A 46 g quadcopter lands on four small feet, which should be soft on furniture and stay in when it is knocked about; that makes 1,200,000 a year. Each goes into a 2.3 mm hole through a floor 1.15 mm thick, whose underside stands 3.7 mm above the ground and is about 5 mm across, with a 3.2 mm wide pocket 2.7 mm deep above it. A hand on the craft presses each foot with 5 N, and it is fitted from below without glue.

Soft landing and a fit without glue both point to an elastic piece, so the foot is moulded in TPE.

Its body is 3.1 mm across and 3.7 mm high, with a 0.5 mm radius at the ground. A 2.2 mm neck stands in the hole with 0.1 mm of play, and a 3 mm barb above it squeezes through and opens in the pocket, 0.35 mm wider than the hole all round. The tip tapers to 1.8 mm so that it finds the hole.

The 5 N press goes through the shoulder round the hole: 5 N on 3.4 mm² is 1.5 MPa, so the foot yields a little and springs back. The mould parts through the axis, which frees the neck without a slide.

The part in OpenSCAD (millimetres):

```openscad
// Foot.

$fn = 96;

STOUT = 1.15;  // thickness of the floor that the neck passes through
ANKLE_Z = 3.7;
FOOT_D = 3.1;
FOOT_NECK = 2.2;
FOOT_BARB = 3;
FOOT_L = 6.3;

barb = ANKLE_Z + STOUT;
sole_r = FOOT_D / 2 - 0.08;
fillet_r = 0.5;
draft = atan((FOOT_D / 2 - sole_r) / ANKLE_Z);

// centre of the sole's fillet, tangent to the floor and the drafted side
fillet_x = sole_r - fillet_r * (1 - sin(draft)) / cos(draft);
steps = 24;

module foot() {
    rotate_extrude()
        polygon(concat(
            [[0, 0]],
            [for (i = [0 : steps])
                let (a = -90 + (90 - draft) * i / steps)
                [fillet_x + fillet_r * cos(a), fillet_r + fillet_r * sin(a)]],
            [
                [FOOT_D / 2, ANKLE_Z],
                [FOOT_NECK / 2, ANKLE_Z],
                [FOOT_NECK / 2, barb],
                [FOOT_BARB / 2, barb],
                [FOOT_BARB / 2, barb + 0.3],
                [FOOT_NECK / 2 - 0.2, FOOT_L],
                [0, FOOT_L]
            ]
        ));
}

foot();
```
